- Closes the back of a prosthetic hand over its circuit board. Datum: centre of the wrist's face; x to the fingertips, y to the palm, z to the thumb.
- Meets the palm cover at y = 0; the seam is sealed.
- Three M2 screws into seats at y = -17.5: (x, z) = (26.5, 13.5), (51.5, -19.5), (84.5, 17).
- Screen at (65.5, -27, 18.5), facing back and 9.5° to the thumb: window 24 x 15.5 x 1 mm with a 0.5 mm bezel, from outside; display 25 x 16 x 1.2 mm and its board 31 x 16 mm, from inside, with two screws.
- An oval rubber button, 13 x 11.5 mm, at x = 51.5, z = -2.5, with a flange bonded inside.
- An 11 mm release button stands out of the little-finger edge at x = 28.5, y = -2.5; the cover must lift off past it.
- Four knuckles turn in its front edge; rubber gaskets there must be squeezed.
- On the thumb side, from x = 54 to 69.5, it clamps the bead of the thumb's rubber gaiter to the chassis: 1.3 mm thick, squeezed to 1.1 mm.
- At the wrist a rubber collar hooks behind a bead on the round neck that both covers form: neck 46 mm across, bead 48.4 mm, from x = 18.5.
- Bumps and splashes, no grip load. 200 a year.

The shape has bays for four knuckles, screw bosses, a two-sided screen seat and a curved skin. A mould for it would need side actions; at 200 a year it is printed in resin.

The wall is 1.7 mm, but 1.4 mm at the neck, 1.25 mm ahead of the raised back plate, where the skin steps down, and, even with 0.8 mm added inside, only 0.6 mm beside three of the knuckle windows, where the bays come close. Along the little-finger side a lip 1.3 mm high reaches inside the palm cover's rim, to line the two up and back the sealant. Bosses 6.2 mm across stand on the three screw seats, with the heads sunk.

The screen's seat is a ledge 1 mm thick. Window and bezel drop onto it from outside, inside a low plinth that guards their corners. The display lies against it from inside. The button passes through an oval hole with 0.2 mm all round.

A notch 11.4 mm wide, open toward the palm, lets the cover lift off past the release button. That button has 0.25 mm all round, and without a seal splashes would get in there to the circuit board. So a folded silicone boot goes over the button, and the boss round the hole ends in a flat seat for its rim, 2.1 mm wide; a slimmer boss with a rounded edge would leave 0.7 mm, too little to seal on. The boot is asked of the release button's designer: 0.5 mm thick, its rim 15.6 mm across and 1.8 mm wide, with a fold for the 4.8 mm stroke. It is moulded to the 6 mm by which the button stands out of the seat, so that it never holds the button in. The palm cover's designer is asked for the same seat on that side of the seam. The seam's peelable silicone seals the rim to both covers, and the boot is peeled off before the cover is lifted. Round three of the knuckle windows the front wall is 0.8 mm thicker inward, with a ramp at the seam, so that it rides onto the gasket and squeezes it.

CAD program (build123d, mm):

```python
"""Back cover."""

import functools
import math
from bisect import bisect
from collections import namedtuple
from itertools import accumulate
from build123d import *

X, Y, Z = Vector(1, 0, 0), Vector(0, 1, 0), Vector(0, 0, 1)


def polar(radius, angle, centre=(0, 0)):
    return centre[0] + radius * math.cos(math.radians(angle)), centre[1] + radius * math.sin(math.radians(angle))


HEIGHT = 45  # of the wrist's axis
Size = namedtuple("Size", "proximal distal half_width nut screw wire seat_lean")
LONG, SHORT = Size(40, 48, 9.2, 25, 28.4, 0.7, 15), Size(34, 36, 8.6, 20, 23.6, 0.6, 18)
FINGER_TABLE = {
    "index": ((98, -10, 29), LONG, 40, -1, -130),
    "middle": ((99, -13.5, 7), LONG, 38, -1, -38),
    "ring": ((98, -13, -15), LONG, 38, 1, -15),
    "little": ((93, -8.5, -33.5), SHORT, 44, 1, 14),
}
HALF = 37
SHUT = 82
BARREL_R = 10.5
BARREL_W = 16.4
BARREL_EDGE = 5
LUG_W = 9.2
SEAT_AT = (10.3, -2.5)
CRANK = 9
CRANK_ANGLE = 90 - HALF
EAR_R = 2.9
SCREW_DROP, SCREW_SIDE = 9.5, 2.3  # the lead screw from the knuckle
LINK_PITCH = 6.5
KNEE = 22
GROUND_PIN, CURL_ARM, CURL_ANGLE, CURL_HALF = polar(6, -37), 5.5, 65, 41  # crossed four-bar of ratio 1.12
AXLE_L = 16
TAIL_Y = (-3, 1)
TAIL_SCREWS = (-19.5, -27.5)
STOP_X = sum(TAIL_SCREWS) / 2
WINDOW_Y, WINDOW_Z = (TAIL_Y[0] - 1, 14), (-LUG_W / 2 - 0.3, 6.1)  # in the covers' front wall; z toward the screw
GASKET_T = 6
BAY_R, BAY_END = BARREL_R + 0.6, (-9.4, 14.5)  # a knuckle's room in the covers: toward the palm its floor leans away from the front wall
WINDOW_RIM, RIM_RAMP = 0.8, 1.5  # where a knuckle's bay comes close, the back cover is thickened inward round the window, and rides onto the gasket by a ramp
SHOULDER_X = -9.7
CENTRES = 11.5
GEAR_TEETH = 26
CHASSIS_X = 48
FRONT_X = 82
LITTLE_FRONT_X = 77
FRONT_GAP = 5.3
BACK_SEAT, PALM_SEAT, PLATFORM_SEAT, ARM_SEAT = -17.5, 18.3, 20, 17
BACK_SCREWS = [(26.5, 13.5, 6), (51.5, -19.5, 8), (84.5, 17, 8)]  # x, z, length
PALM_SCREWS = [(26.5, -4, PLATFORM_SEAT), (51.5, -3.75, PALM_SEAT), (84.5, -4, ARM_SEAT)]  # x, z, seat
PLATFORM_X = (24.5, 28.5)
LOCK_T = 2.8
LOCK_TRAVEL = 4.8
COVER_WALL, SEAM = 1.7, 0.2
PALM = [
    (23, -24.5, 24.5, -25.5, 25.5, (2.3, 2.05, 2, 2.05)),
    (27, -25.3, 24.3, -31, 27.5, (2.8, 2.4, 1.9, 2.4)),
    (34, -26.5, 23.3, -37.5, 31.5, (3, 2.7, 1.8, 3)),
    (43, -27.6, 22, -41.7, 37, (3, 3.1, 1.85, 4)),
    (58, -28.3, 22, -43, 38, (3, 3.4, 1.95, 4)),
    (73, -28.4, 22, -43.7, 39.5, (3, 3.4, 2.05, 4)),
    (86, -23.5, 21.5, -43.3, 39, (3, 3.2, 2.4, 4)),
    (96, -19, 17, -41, 37, (3, 3.2, 2.4, 3.5)),
]
FAIRINGS = [[(-36, 3 - rise, 3, -4, 4, 2.2), (-25, -rise, 5, -7.5, 7.5, 2.4), (-11, -13.2, 8, -w, w, 2.8), (0, -12.5, 8, -w - 0.4, 10.3, 2.9)] for rise, w in ((9, 10.2), (10, 9.8), (13.8, 9.6), (12.5, 9.5))]
CREASE, CREASE_STEP = [(50, -46), (64, -12), (86, 42)], 0.45  # x and z of the raised back plate's front edge
CREASE_BEVEL = [(-5, 0.5), (1, -0.7), (1, 1.5)]  # from the little finger's side to the screen that edge slopes down over 2.3
PLATE_EDGE, PLATE_EDGE_W = [(26, 20.5), (42, 30.5), (62, 36)], 0.9  # the groove along its thumb side
NECK_X, NECK_R, NECK_BEAD = 18.5, 23, 1.2
SCREEN_AT = (65.5, -27, 18.5)
SCREEN_TILT = 9.5
WINDOW = (24, 15.5)
SCREEN, SCREEN_DEPTH, SCREEN_TAIL = (25, 16, 1.2), 2.5, -0.9
DISPLAY_BOARD = (31, 16, 0.8)
DISPLAY_DEPTH = 4.5
DISPLAY_SCREWS = [(-12.8, 2.5), (-12.8, -3.5)]
BUTTON_AT, BUTTON, BUTTON_SEAT = (51.5, -2.5), (13, 11.5), -25.4
RELEASE_AT, RELEASE_D, RELEASE_Z = (28.5, -2.5, 0), 11, (-HEIGHT, -34)
BOOT_SEAT = (8.2, -39)  # radius and z of the boss's flat end round the release button, on which the rim of its rubber boot is sealed
FOLD_WAY = Vector(0, *polar(1, -110))
BACK_BEAD = (54, 69.5, [(0.1, 6), (0.1, 1.3), (-5.8, 1.3), (-5.8, -1.5), (-3.1, -1.5), (-3.1, 0), (1.3, 0), (1.3, 6)])
CHASSIS_SIDE = [(CHASSIS_X, 32.5), (71, 34.8)]
BEAD_SQUEEZED = 1.1


def outline(*corners, mode=Mode.ADD):
    """A polygon whose corners (x, y, radius) are rounded."""
    points = [Vector(c[0], c[1]) for c in corners]
    ends, edges = [], []
    for k, (p, c) in enumerate(zip(points, corners)):
        radius = c[2] if len(c) > 2 else 0
        a, b = (points[k - 1] - p).normalized(), (points[(k + 1) % len(points)] - p).normalized()
        half = math.acos(a.dot(b)) / 2
        ends.append((p + a * radius / math.tan(half), p + b * radius / math.tan(half)))
        if radius:
            edges.append(Edge.make_three_point_arc(ends[-1][0], p + (a + b).normalized() * (radius / math.sin(half) - radius), ends[-1][1]))
    edges += [Edge.make_line(ends[k - 1][1], e[0]) for k, e in enumerate(ends) if (ends[k - 1][1] - e[0]).length > 1e-6]
    add(Face(Wire.combine(edges)[0]), mode=mode)


def belt(*circles, mode=Mode.ADD):
    """The outline that a belt takes anticlockwise round circles (x, y, radius); a negative radius makes a hollow."""
    normals, edges = [], []
    for a, b in zip(circles, circles[1:] + circles[:1]):
        normals.append(math.degrees(math.atan2(b[1] - a[1], b[0] - a[0]) - math.acos((a[2] - b[2]) / math.dist(a[:2], b[:2]))))
        edges.append(Edge.make_line(polar(a[2], normals[-1], a), polar(b[2], normals[-1], b)))
    for k, c in enumerate(circles):
        if c[2]:
            sweep = (normals[k] - normals[k - 1]) % math.copysign(360, c[2])
            edges.append(Edge.make_three_point_arc(*(polar(c[2], normals[k - 1] + sweep * t, c) for t in (0, 0.5, 1))))
    add(Face(Wire.combine(edges)[0]), mode=mode)


def block(xs, ys, zs, mode=Mode.ADD):
    """A box between three pairs of coordinates."""
    with Locations(tuple(sum(v) / 2 for v in (xs, ys, zs))):
        Box(*(abs(v[1] - v[0]) for v in (xs, ys, zs)), mode=mode)


def rod(at, way, d, length, mode=Mode.ADD):
    add(Solid.make_cylinder(d / 2, length, Plane(at, z_dir=way)), mode=mode)


def turned(profile, at=(0, 0, 0), way=Z, mode=Mode.ADD):
    """Revolves the corners (radius, height, rounding) about the line from at along way."""
    with BuildSketch(mode=Mode.PRIVATE) as half:
        outline(*profile)
    add(Plane(at, z_dir=way) * Solid.revolve(Plane.XZ * half.face(), 360, Axis.Z), mode=mode)


def section(x, y0, y1, z0, z1, lean_z, lean_y, *fullness, fold=0):
    points = []
    for k, n in enumerate(fullness):
        bulge = lambda v: math.copysign(abs(v) ** (2 / n), v) if abs(v) > 1e-9 else 0
        fine = [((y1 - y0) / 2 * bulge(c), (z1 - z0) / 2 * bulge(s)) for c, s in (polar(1, 90 * k + i) for i in range(91))]
        run = [0, *accumulate(map(math.dist, fine, fine[1:]))]
        for s in (run[-1] * (j + 0.5) / 6 for j in range(6)):
            i = bisect(run, s) - 1
            points.append(Vector(0, *(u + (v - u) * (s - run[i]) / (run[i + 1] - run[i]) for u, v in zip(fine[i], fine[i + 1]))))
    points = [p + p.normalized() * fold * (1 + math.tanh(2.8 * p.normalized().dot(FOLD_WAY))) / 2 for p in points]
    curve = Edge.make_spline(points, periodic=True, parameters=list(range(len(points) + 1)))
    return Pos(x, (y0 + y1) / 2, (z0 + z1) / 2) * Rot(0, lean_y, lean_z) * Wire([curve])


def even(rows, count):
    """Rows at even steps, on curves that pass through the given ones and never overshoot them."""
    steps = [math.hypot(b[0] - a[0], max(abs(v - u) for u, v in zip(a[1:5], b[1:5]))) for a, b in zip(rows, rows[1:])]
    rates = [[(v - u) / h for u, v in zip(a, b)] for a, b, h in zip(rows, rows[1:], steps)]
    slopes = [rates[0], *([2 * p * q / (p + q) if p * q > 0 else 0 for p, q in zip(a, b)] for a, b in zip(rates, rates[1:])), rates[-1]]
    for i in range(count):
        s, k = i * sum(steps) / (count - 1), 0
        while k < len(steps) - 1 and s > steps[k]:
            s, k = s - steps[k], k + 1
        t, h = s / steps[k], steps[k]
        yield [(1 + 2 * t) * (1 - t) ** 2 * a + t * (1 - t) ** 2 * h * p + t * t * (3 - 2 * t) * b + t * t * (t - 1) * h * q
               for a, b, p, q in zip(rows[k], rows[k + 1], slopes[k], slopes[k + 1])]


def body(rows, wall=0.0, count=20):
    """A smooth solid along x through the rows; with wall, the room inside it."""
    full = []
    for k, r in enumerate(rows):
        a, b = rows[max(k - 1, 0)], rows[min(k + 1, len(rows) - 1)]
        sides = [r[i] + wall * math.hypot(1, (b[i] - a[i]) / (b[0] - a[0])) * (1 if i % 2 else -1) for i in range(1, 5)]
        full.append((r[0], *sides, *(*r[6:], 0, 0)[:2], *(r[5] if isinstance(r[5], tuple) else (r[5],) * 4)))
    return Solid.make_loft([section(*r) for r in even(full, count)])


def meet(a, ra, b, rb):
    """The point ra from a and rb from b, left of the line from a to b."""
    d = math.dist(a, b)
    return polar(ra, heading(a, b) + math.degrees(math.acos((ra * ra + d * d - rb * rb) / (2 * ra * d))), a)


def heading(a, b):
    return math.degrees(math.atan2(b[1] - a[1], b[0] - a[0]))


def laid(a, b):
    """The place of a link from a toward b."""
    return Pos(*a) * Rot(0, 0, heading(a, b))


def facing(at, way, x=None):
    return Location(Plane(at, x_dir=x, z_dir=way))


def cross_length(size):
    return round(math.dist(GROUND_PIN, polar(CURL_ARM, HALF + CURL_HALF + CURL_ANGLE, polar(size.proximal, HALF))), 1)


def spring_seat(size):
    """The face in the proximal segment on which the return spring stands: x points out of it."""
    return Pos(*SEAT_AT) * Rot(0, 0, size.seat_lean)


def nut_place(angle):
    """Where the nut's pin stands, from the knuckle, at this flexion."""
    x, y = polar(CRANK, angle + CRANK_ANGLE)
    return x - math.sqrt((2 * polar(LINK_PITCH, KNEE / 2)[0]) ** 2 - (SCREW_DROP - y) ** 2), SCREW_DROP


class Finger:
    """The places of one finger's links and of its drive, in the hand's frame."""

    def __init__(self, name, at, size, angle, side, motor_angle):
        self.name, self.at, self.size, self.angle, self.side = name, at, size, angle, side
        joint, crank = polar(size.proximal, angle), polar(CRANK, angle + CRANK_ANGLE)
        curl = meet(GROUND_PIN, cross_length(size), joint, CURL_ARM)
        nut = nut_place(angle)
        self.knuckle = Pos(*at)
        self.proximal = self.knuckle * Rot(0, 0, angle)
        self.distal = self.knuckle * laid(joint, curl) * Rot(0, 0, -CURL_ANGLE)
        self.cross = self.knuckle * laid(GROUND_PIN, curl)
        self.curl, self.crank = self.knuckle * Pos(*curl), self.knuckle * Pos(*crank)
        self.nut = self.knuckle * Pos(*nut, side * SCREW_SIDE)
        self.link = self.nut * Rot(0, 0, heading(nut, crank) + KNEE / 2)
        self.clevis = self.link * Pos(LINK_PITCH, 0) * Rot(0, 0, -KNEE)
        self.drive_pin = self.crank * facing(Z * side * (BARREL_W / 2 - AXLE_L), Z * side)  # pressed in from the link's side until it is flush with that ear
        self.shoulder = self.cross * facing((cross_length(size) + SHOULDER_X, 0, 0), -X)
        seat = Plane(self.proximal * spring_seat(size))
        self.spring_length = round((self.shoulder.position - seat.origin).dot(seat.x_dir) - 0.1, 1)
        self.stop = self.knuckle * facing((STOP_X, TAIL_Y[0], side * SCREW_SIDE), -Y, X)
        self.gasket = Pos((FRONT_X if size is LONG else LITTLE_FRONT_X) + (FRONT_GAP - GASKET_T) / 2, *at[1:])
        self.screw_at = (at[1] + SCREW_DROP, at[2] + side * SCREW_SIDE)
        self.motor_at = polar(CENTRES, motor_angle, self.screw_at)
        self.motor = facing((CHASSIS_X, *self.motor_at), -X, (0, *polar(1, motor_angle)))
        self.screw = self.motor * Pos(-CENTRES, 0) * Rot(0, 0, 180 / GEAR_TEETH)


FINGERS = INDEX, MIDDLE, RING, LITTLE = [Finger(name, *row) for name, row in FINGER_TABLE.items()]
SIDE_PLANE = Pos(CHASSIS_X, 0, CHASSIS_SIDE[0][1]) * Rot(0, -heading(*CHASSIS_SIDE), 0) * Pos(-CHASSIS_X, 0, 0)
DISPLAY = facing(SCREEN_AT, (0, *polar(1, 180 - SCREEN_TILT)), X)
DISPLAY_BACK = DISPLAY * Pos((SCREEN[0] - DISPLAY_BOARD[0]) / 2, 0, -DISPLAY_DEPTH) * Rot(180, 0, 0)


@functools.cache
def palm_body(wall=0.0):
    return body(PALM, wall)


@functools.cache
def hand_shell():
    """Both covers as one hollow body."""
    with BuildPart(mode=Mode.PRIVATE) as room:
        add(palm_body(COVER_WALL))
        block((FRONT_X + FRONT_GAP, 100), (-30, 30), (-50, 50), Mode.SUBTRACT)
        block((LITTLE_FRONT_X + FRONT_GAP, 100), (-30, 30), (-50, -23), Mode.SUBTRACT)
        for f in (INDEX, RING, LITTLE):  # the windows' rims
            wall = f.gasket.position.X + (GASKET_T + FRONT_GAP) / 2
            with BuildSketch(Plane.XY.offset(f.at[2])):
                outline((wall - WINDOW_RIM, -30), (wall, -30), (wall, -SEAM), (wall - WINDOW_RIM, -RIM_RAMP))
            extrude(amount=BARREL_W / 2, both=True, mode=Mode.SUBTRACT)
        block((20, PLATFORM_X[0] - 0.3), (-30, 30), (-50, 50), Mode.SUBTRACT)
        for x, z, _ in BACK_SCREWS:
            rod((x, BACK_SEAT, z), -Y, 6.2, 12, Mode.SUBTRACT)
        for x, z, y in PALM_SCREWS:
            rod((x, y, z), Y, 6.2, 8, Mode.SUBTRACT)
        rod((BUTTON_AT[0], BUTTON_SEAT, BUTTON_AT[1]), -Y, BUTTON[0] + 3.5, 4, Mode.SUBTRACT)
        with Locations(SIDE_PLANE):
            block(BACK_BEAD[:2], (-12, 1), (BEAD_SQUEEZED, 10), Mode.SUBTRACT)
        with Locations(DISPLAY_BACK):
            Box(DISPLAY_BOARD[0] + 2.4, DISPLAY_BOARD[1] + 2.4, 7, align=(Align.CENTER, Align.CENTER, Align.MAX), mode=Mode.SUBTRACT)
    with BuildPart(mode=Mode.PRIVATE) as bay:  # the room in which a knuckle turns
        with BuildSketch():
            belt((0, 0, BAY_R), (10, -BAY_R, 0), (10, BAY_END[1], 0), (*BAY_END, 0))
        extrude(amount=BARREL_W / 2 + 0.5, both=True)
        fillet([e for e in bay.edges() if abs(e.center().Z) > 1 and e.center().X < 9 and e.center().Y < 14], BARREL_EDGE + 0.4)
    with BuildPart(mode=Mode.PRIVATE) as step:  # round the raised back plate
        with BuildSketch(Plane.XZ.offset(3)):
            with BuildLine():
                ThreePointArc(*CREASE)
                Polyline(CREASE[-1], (100, CREASE[-1][1]), (100, CREASE[0][1]), CREASE[0])
            make_face()
            SlotArc(Edge.make_three_point_arc(*PLATE_EDGE), PLATE_EDGE_W)
        extrude(amount=30)
        for x, z, _ in Edge.make_three_point_arc(*CREASE).positions([k / 20 for k in range(1, 14)]):
            at, normal = palm_body().find_intersection_points(Axis((x, -60, z), Y))[0]
            with BuildSketch(Plane(at, x_dir=X - normal * normal.X, z_dir=X.cross(normal))):
                outline(*CREASE_BEVEL)
        loft()
        add(palm_body(CREASE_STEP), mode=Mode.SUBTRACT)
    with BuildPart(mode=Mode.PRIVATE) as shell:
        add(palm_body())
        add(step.part, mode=Mode.SUBTRACT)
        for f, fairing in zip(FINGERS, FAIRINGS):
            add(f.knuckle * body(fairing, count=10))
        turned([(0, NECK_X), (NECK_R + NECK_BEAD, NECK_X, 0.6), (NECK_R + NECK_BEAD, NECK_X + NECK_BEAD), (NECK_R, NECK_X + NECK_BEAD), (NECK_R, PALM[0][0] + 1), (0, PALM[0][0] + 1)], way=X)
        turned([(0, BOOT_SEAT[1]), (*BOOT_SEAT, 0.4), (RELEASE_D / 2 + 4.5, -34, 1), (RELEASE_D / 2 + 4.5, -26.2), (0, -26.2)], RELEASE_AT)
        for f, (z0, z1) in zip(FINGERS, ((18, 45), (-4, 18), (-25, -4), (-50, -24.4))):
            block((min(f.at[0], INDEX.at[0]) - 9, 110), (f.at[1] + 2.5, 30), (z0, z1), Mode.SUBTRACT)
            add(f.knuckle * bay.part, mode=Mode.SUBTRACT)
            with Locations(f.gasket):
                block((GASKET_T / 2, 13), WINDOW_Y, [f.side * z for z in WINDOW_Z], Mode.SUBTRACT)
            with Locations(f.knuckle * Pos(*polar(CRANK, SHUT + CRANK_ANGLE))):  # room for the crank's ears
                Cylinder(EAR_R + 0.3, BARREL_W + 0.8, mode=Mode.SUBTRACT)
        add(room.part, mode=Mode.SUBTRACT)
        rod((NECK_X, 0, 0), X, 2 * (NECK_R - 1.4), PLATFORM_X[0] - 0.2 - NECK_X, Mode.SUBTRACT)
        rod((*RELEASE_AT[:2], RELEASE_Z[1] + LOCK_TRAVEL + 0.4), -Z, RELEASE_D + 0.5, 20, Mode.SUBTRACT)
        block((PLATFORM_X[0] - 0.2, PLATFORM_X[1] + 0.2), (-LOCK_T / 2 - 0.3, LOCK_T / 2 + 0.3), (-35, -20), Mode.SUBTRACT)
    return shell.part


def lap(wall, height):
    """The back cover's side of the seam: a lip inside the palm cover's rim."""
    with BuildPart(mode=Mode.PRIVATE) as side:
        add(palm_body(wall))
        block((40 - height, 76 + height), (-1, height), (-60, 0), Mode.INTERSECT)
    return side.part


def screw_seat(at, way, grip):
    """A clearance hole from a boss's seat outward, counterbored beyond the grip."""
    turned([(0, -0.5), (1.15, -0.5), (1.15, grip), (2.15, grip), (2.15, 15), (0, 15)], at, way, Mode.SUBTRACT)


with BuildPart() as cover:
    block((0, 120), (-40, -SEAM / 2), (-60, 60))
    add(lap(COVER_WALL / 2 + 0.1, 1.3))
    add(hand_shell(), mode=Mode.INTERSECT)
    for x, z, length in BACK_SCREWS:
        screw_seat((x, BACK_SEAT, z), -Y, length - 4)
    # the notch lets the cover lift off past the wrist's release button
    block((RELEASE_AT[0] - RELEASE_D / 2 - 0.2, RELEASE_AT[0] + RELEASE_D / 2 + 0.2), (RELEASE_AT[1], 1), (-50, RELEASE_Z[1] + 0.4), Mode.SUBTRACT)
    with BuildSketch(Plane(DISPLAY)):  # a low plinth guards the bezel's corners
        RectangleRounded(WINDOW[0] + 1.4, WINDOW[1] + 1.4, 2.2)
    extrude(amount=-1.6, taper=-45)
    with BuildSketch(Plane(DISPLAY).offset(-1.5)):
        RectangleRounded(WINDOW[0] + 0.2, WINDOW[1] + 0.2, 1.6)
    extrude(amount=5, mode=Mode.SUBTRACT)
    with BuildSketch(Plane(DISPLAY)):
        RectangleRounded(WINDOW[0] - 2, WINDOW[1] - 2, 0.6)
    extrude(amount=-5, mode=Mode.SUBTRACT)
    with BuildSketch(Plane(DISPLAY).offset(-SCREEN_DEPTH)):
        Rectangle(SCREEN[0] + 0.3, SCREEN[1] + 0.3)
    extrude(amount=-3, mode=Mode.SUBTRACT)
    with Locations(DISPLAY_BACK * Pos(SCREEN_TAIL, SCREEN[1] / 2)):
        block((-6.7, 6.7), (-1, 1.3), (SCREEN_DEPTH - DISPLAY_DEPTH, 1), Mode.SUBTRACT)
    for p in DISPLAY_SCREWS:
        rod((DISPLAY_BACK * Pos(*p)).position, Plane(DISPLAY).z_dir, 1.3, 3.7, Mode.SUBTRACT)
    with BuildSketch(Plane.XZ.offset(20)), Locations(BUTTON_AT):
        Ellipse(BUTTON[0] / 2 + 0.2, BUTTON[1] / 2 + 0.2)
    extrude(amount=10, mode=Mode.SUBTRACT)

result = cover.part
```
